Shelves in a dry cabinet hang on hooked clips that users move by hand in steps of 30 mm or less, and this upright carries one corner of up to five shelves. It stands on the cabinet's floor against a flat side wall and ends under a rail 1595 mm higher; the face that takes the clips must be 21 mm from the wall. Each clip is 17 mm wide, with a hook 4.8 mm high made of two 1.5 mm cheeks and a tail that needs support 25 mm below the hook's, and it brings up to 270 N about 18 mm out from that face; 900 uprights are needed a year.

The clips need a slotted face with free space behind it for their hooks. A hat section gives both: a crown 36 mm wide, 21 mm from the wall, and two 12 mm feet for spot welds.

There are 59 slots at 25 mm pitch. That is under the 30 mm step, and it puts a slot where each clip's tail wants to stand. At 18 x 5.5 mm a slot leaves 0.5 mm each side of the clip and 0.7 mm over the hook, so a clip goes in by hand after coating. The slots end 5 mm short of the bends, so folding doesn't pull them out of shape.

The load arrives on small edges. If the two cheeks take it all, 270 N / (2 x 1.5 x 1.5 mm) is 60 MPa, and the hooks pull outward on the same edge. I therefore use 1.5 mm S355, laser-cut and folded, then welded in and powder coated.

The model, in build123d:

```python
"""Upright."""

from build123d import *

T = 1
UPRIGHT_T = 1.5
BEND_R = 0.8
HEIGHT = 1831
TOP_H = 22
SHELL_TOP = HEIGHT - TOP_H
TIER = 545
LEVELS = [SHELL_TOP - k * TIER for k in (3, 2, 1, 0)]  # floor, two cross rails, head
FLOOR_Z = LEVELS[0]
UPRIGHT_W = 36
UPRIGHT_D = 21
HAT_FOOT = 12
SIDE_RAIL_H = 40
UPRIGHT_H = SHELL_TOP - SIDE_RAIL_H - FLOOR_Z
SLOT_W, SLOT_H, SLOT_PITCH, SLOTS, FIRST_SLOT = 18, 5.5, 25, 59, 57


def section(*points, t=T, bend=BEND_R):
    """Folded sheet seen end-on. The points follow one face, and the metal lies to their left."""
    points = [Vector(p) for p in points]
    left = [Vector(0, 0, 1).cross(b - a).normalized() for a, b in zip(points, points[1:])]
    middle = [p + (a + b) / (1 + a.dot(b)) * t / 2 for p, a, b in zip(points, left[:1] + left, left + left[-1:])]
    with BuildSketch() as profile:
        with BuildLine():
            FilletPolyline(*middle, radius=(bend + 0.5) * t)
        trace(line_width=t)
    return profile.sketch


def hat(w, h, foot=HAT_FOOT, t=T, bend=BEND_R):
    """A top-hat standing on its crown."""
    return section((-w / 2 - foot, h - t), (-w / 2, h - t), (-w / 2, 0), (w / 2, 0), (w / 2, h - t), (w / 2 + foot, h - t), t=t, bend=bend)


with BuildPart() as upright:
    with BuildSketch():
        add(hat(UPRIGHT_W, UPRIGHT_D, t=UPRIGHT_T, bend=1.5), rotation=-90)
    extrude(amount=UPRIGHT_H)
    with BuildSketch(Plane.YZ), Locations(*[(0, FIRST_SLOT + k * SLOT_PITCH) for k in range(SLOTS)]):
        Rectangle(SLOT_W, SLOT_H)
    extrude(amount=UPRIGHT_T, mode=Mode.SUBTRACT)

result = upright.part
```
